- Passes a hobby servo's torque to an arm link, and sets the link square and central on the output.
- Datum: the face of the servo's output collar, on its axis.
- Servo: 25-tooth spline, 5.9 mm diameter, 3.5 mm long, with an M3 thread in its centre. The centre screw is M3x6, with a head 5.6 mm wide and 2.4 mm high.
- Link: aluminium, 2.5 or 3 mm thick, its near face 7 mm above the collar. It has an 8 mm hole on the axis, a 3 mm hole at 8.5 mm radius, and two 3.2 mm holes at 7.5 mm, square to that one.
- Two 2.9 x 9.5 mm tapping screws come through the link.
- Torque: 1.0 N m at stall, both ways.
- Volume: 6,000 a year, indoors.

A fine spline, a locating face and screw bosses in one small piece call for moulding, and at 6,000 a year a mould is reasonable. Acetal is tough enough for the spline: 1.0 N m at 2.8 mm radius is 357 N, or 14 N for each tooth.

Tapping screws locate poorly, so a pilot of 7.98 mm centres the link and a peg of 2.98 mm carries the torque. Both are 1 mm high. The peg takes 1000 / 8.5 = 118 N, which is 17 N/mm² in shear. Its 0.7 mm of straight side sees 57 N/mm² of contact pressure, close to acetal's yield, so the clamped screws must share a stall.

The disc is 22 mm wide and only 2 mm thick. Two bosses 6.8 mm high give the tapping screws their thread. The centre screw's head sinks into a pocket 2.8 mm deep, so it stays below the pilot.

The model, in FreeCAD:

```python
"""Horn. Moulded for this arm: the disc packed with a servo has no peg, and is too thin for a tapping screw's thread.

z = 0 is the face against the link, and z runs toward the servo, whose collar lies at z = 7.
"""

import math
import FreeCAD as App
import Part
from FreeCAD import Vector

lead_in = 0.3
spline_d = 5.9
spline_teeth = 25
spline_depth = 0.3
spline_grip = 0.01  # every hub is this tight on its spline, and its centre screw draws it on
spline_mouth_d = 6.6  # lead-in of the pieces that go on it
horn_d, horn_t, horn_h, horn_hub_d, horn_boss_d, horn_boss_h = 22, 2, 7, 11, 6.2, 6.8
horn_recess, horn_floor = 1.8, 1.5
hub_hole_d = 8
hub_screw_r = 7.5
peg_r = 8.5
peg_d = 3
tapping_d = 2.3
pilot_h, pilot_play, horn_recess_d = 1, 0.02, 6  # the horn's pilot centres the link, and its peg carries the torque


def polar(r, angle):
    return (r * math.cos(math.radians(angle)), r * math.sin(math.radians(angle)))


def spline_points(d, teeth):
    """The serrated spline of a hobby servo."""
    return [polar(d / 2 - spline_depth * (k % 2), 180 * k / teeth) for k in range(2 * teeth)]


def horn_pocket():
    """Takes the head of the centre screw, below the top of the pilot."""
    return Part.makeCone(horn_recess_d / 2 + 0.1, horn_recess_d / 2, pilot_h + horn_recess, Vector(0, 0, -pilot_h))


def rectangle(length, width, z):
    x, y = length / 2, width / 2
    return Part.makePolygon([Vector(-x, -y, z), Vector(x, -y, z), Vector(x, y, z), Vector(-x, y, z), Vector(-x, -y, z)])


pocket = horn_pocket()

section = [(0, 0), (horn_d / 2, 0), (horn_d / 2 - 0.1, horn_t), (horn_hub_d / 2 - 0.1, horn_t), (horn_hub_d / 2 - 0.3, horn_h), (spline_mouth_d / 2, horn_h),
           (spline_mouth_d / 2 - 1, horn_h - 1), (0, horn_h - 1), (0, 0)]
profile = Part.Face(Part.makePolygon([Vector(x, 0, z) for x, z in section]))
horn = profile.revolve(Vector(0, 0, 0), Vector(0, 0, 1), 360)
hub_foot = [e for e in horn.Edges if abs(e.CenterOfMass.z - horn_t) < 0.01 and e.BoundBox.XMax < horn_d / 2 - 1]
horn = horn.makeFillet(0.6, hub_foot)

screws = [Vector(*polar(hub_screw_r, angle), 0) for angle in (90, 270)]
bosses = [Part.makeCone(horn_boss_d / 2, horn_boss_d / 2 - 0.2, horn_boss_h, p) for p in screws]

rib_h = 2
inset = 2 * rib_h * math.tan(math.radians(2))
rib = Part.makeLoft([rectangle(horn_d - 1, 1.3, horn_t), rectangle(horn_d - 1 - inset, 1.3 - inset, horn_t + rib_h)], True, True)

pilot = Part.makeCylinder((hub_hole_d - pilot_play) / 2, pilot_h, Vector(0, 0, -pilot_h))
peg = Part.makeCylinder((peg_d - pilot_play) / 2, pilot_h, Vector(-peg_r, 0, -pilot_h))
horn = horn.multiFuse(bosses + [rib, pilot, peg]).removeSplitter()
horn = horn.makeChamfer(lead_in, [e for e in horn.Edges if e.CenterOfMass.z < -pilot_h + 0.01])

horn = horn.cut(pocket)

# 25-tooth servo spline
points = [Vector(x, y, horn_recess + horn_floor) for x, y in spline_points(spline_d - spline_grip, spline_teeth)]
spline = Part.Face(Part.makePolygon(points + points[:1])).extrude(Vector(0, 0, horn_h))
horn = horn.cut(spline)

horn = horn.cut(Part.makeCylinder(3.2 / 2, horn_h + 4, Vector(0, 0, -2)))
for p in screws:
    horn = horn.cut(Part.makeCylinder(tapping_d / 2, horn_h + 4, p - Vector(0, 0, 2)))

result = horn
Part.show(result)
```
